A drone's video transmitter has to float above its circuit boards. Two of these pieces hold it, one at each end.

Origin at the frame's centre on top of the lower plate, y towards this end, z up, millimetres.
- Transmitter: 38 wide (x), 44 long, 14.5 high, 38 g, underside at z = 8.5. Upright corners are rounded 3, the top edge bevelled 1.2.
- Two posts, 5 across and 25 high, at (±12.8, 33). The plate on top must bear on the posts alone.
- Boards fill everything below z = 8.5 over a width of 33, out to y = 28.8.
- Plugs and cables leave the transmitter's end within 8.5 of its middle, about z = 15.5.
- Ports in its long side, within 6 of y = 0, stay free.
- Foam guards, 47.1 in radius, stand at (±60.3, 47.1).
- It must go in and out by hand, and stay in through a crash. 4,000 a year.

Going in and out by hand calls for a snap fit, and a crash for something that gives, so the piece is moulded in TPU.

It is a tray with 1.5 mm walls round the last 7 mm of the transmitter, which leaves the ports in the long side free. The boards take the middle of the floor, so only a ledge about 2 mm wide remains under each side. Barbs reach 0.8 mm in over the bevelled top edge, and their sloped tops spread the walls as the transmitter is pressed down.

The end wall has an 18 mm opening above a 3 mm sill, for plugs and cables.

Two sleeves, bored 4.8 mm, grip the 5 mm posts and carry the tray through 1.5 mm webs. They are 24.5 mm high, 0.5 mm short of the upper plate. They taper downwards from 7.2 mm, and at the top they press about 1 mm into the foam. In the mould the soft walls strip off the core past their barbs.

The part in CadQuery (millimetres):

```python
"""Cradle. A tray for one end of the video unit, carried above the boards by two sleeves"""

from math import radians, tan
import cadquery as cq

PLATE = 2
POST_H = 25
SKID = 3.5  # bumper floor under the bottom plate
DECK = SKID + PLATE
LEAD = 0.3  # lead-in chamfers
GRIP = 0.1  # a side, by which TPU is tight on what it holds
DRAFT, SHUT_DRAFT = 0.6, 3  # of moulded walls, and of openings where the mould's halves shut on each other
MID_POST = (12.8, 33)
POST_D = 5
SLEEVE_BORE = POST_D - 2 * GRIP
SLEEVE_H = POST_H - 0.5  # so that the top plate bears on the posts and not on the sleeves
BOARD = (33, 28.5, 8.5)
UNIT = (38, 44, 14.5)  # its maker's sizes
UNIT_CORNER, UNIT_EDGE = 3, 1.2
UNIT_Z = DECK + BOARD[2]  # the boards lie below it, and the battery strap passes above
CRADLE_WALL, CRADLE_GAP, CRADLE_REACH, CRADLE_SILL = 1.5, 18, 7, 3
CRADLE_BARB, BARB_LAND = 0.8, 0.5  # snaps over the unit's chamfer
CRADLE_SLEEVE = 7.2


def pair(x, y):
    return [(-x, y), (x, y)]


CRADLE_SEAT = UNIT_Z - DECK


def lean(depth, angle=DRAFT):
    """How far a drafted wall of that depth leans."""
    return depth * tan(radians(angle))


def cradle_gap():
    """The opening in a cradle's end wall, above its sill, for plugs and cables."""
    return (
        cq.Workplane("XY", origin=(0, UNIT[1] / 2, CRADLE_SEAT + CRADLE_SILL))
        .rect(CRADLE_GAP, CRADLE_REACH)
        .extrude(SLEEVE_H - CRADLE_SEAT - CRADLE_SILL, taper=-SHUT_DRAFT)
    )


wide, long, high = UNIT
top, deep = cq.Workplane("XY", origin=(0, 0, SLEEVE_H)), SLEEVE_H - CRADLE_SEAT + CRADLE_WALL
edge = CRADLE_SEAT + high - UNIT_EDGE
pocket = [(CRADLE_SEAT, GRIP + lean(high)), (edge, GRIP), (edge + CRADLE_BARB - GRIP, CRADLE_BARB),
          (edge + CRADLE_BARB + BARB_LAND, CRADLE_BARB), (SLEEVE_H, -LEAD)]  # height, and how far inside the unit's outline

front, back = long / 2 - CRADLE_REACH, long / 2 + CRADLE_WALL
outline = (
    cq.Sketch()
    .push([(0, (front + back) / 2)])
    .rect(wide + 2 * CRADLE_WALL, back - front)
    .reset()
    .vertices(">Y")
    .fillet(UNIT_CORNER + CRADLE_WALL)
    .reset()
)
tray = top.placeSketch(outline).extrude(-deep, taper=DRAFT)
ribs = (
    top.pushPoints(pair(MID_POST[0], (long / 2 + MID_POST[1]) / 2))
    .rect(CRADLE_WALL + lean(deep), MID_POST[1] - long / 2)
    .extrude(-deep, taper=DRAFT)
)
sections = [
    cq.Sketch()
    .rect(wide - 2 * inset, long - 2 * inset)
    .vertices()
    .fillet(UNIT_CORNER - inset)
    .reset()
    .moved(cq.Location((0, 0, z)))
    for z, inset in pocket
]
unit_room = cq.Workplane("XY").placeSketch(*sections).loft(ruled=True)
# The boards' room: what is left of the floor is a ledge under each side of the unit
board_room = cq.Workplane("XY").box(BOARD[0], 2 * MID_POST[1], CRADLE_SEAT, centered=(True, True, False))
sleeves = top.pushPoints(pair(*MID_POST)).circle(CRADLE_SLEEVE / 2).extrude(-SLEEVE_H, taper=DRAFT)

cradle = (
    tray.union(ribs)
    .cut(unit_room)
    .cut(cradle_gap())
    .cut(board_room)
    .union(sleeves)
    .copyWorkplane(top)
    .pushPoints(pair(*MID_POST))
    .hole(SLEEVE_BORE)
)
cradle = cradle.faces("<Z").edges(cq.selectors.RadiusNthSelector(0)).chamfer(LEAD)

result = cradle
```
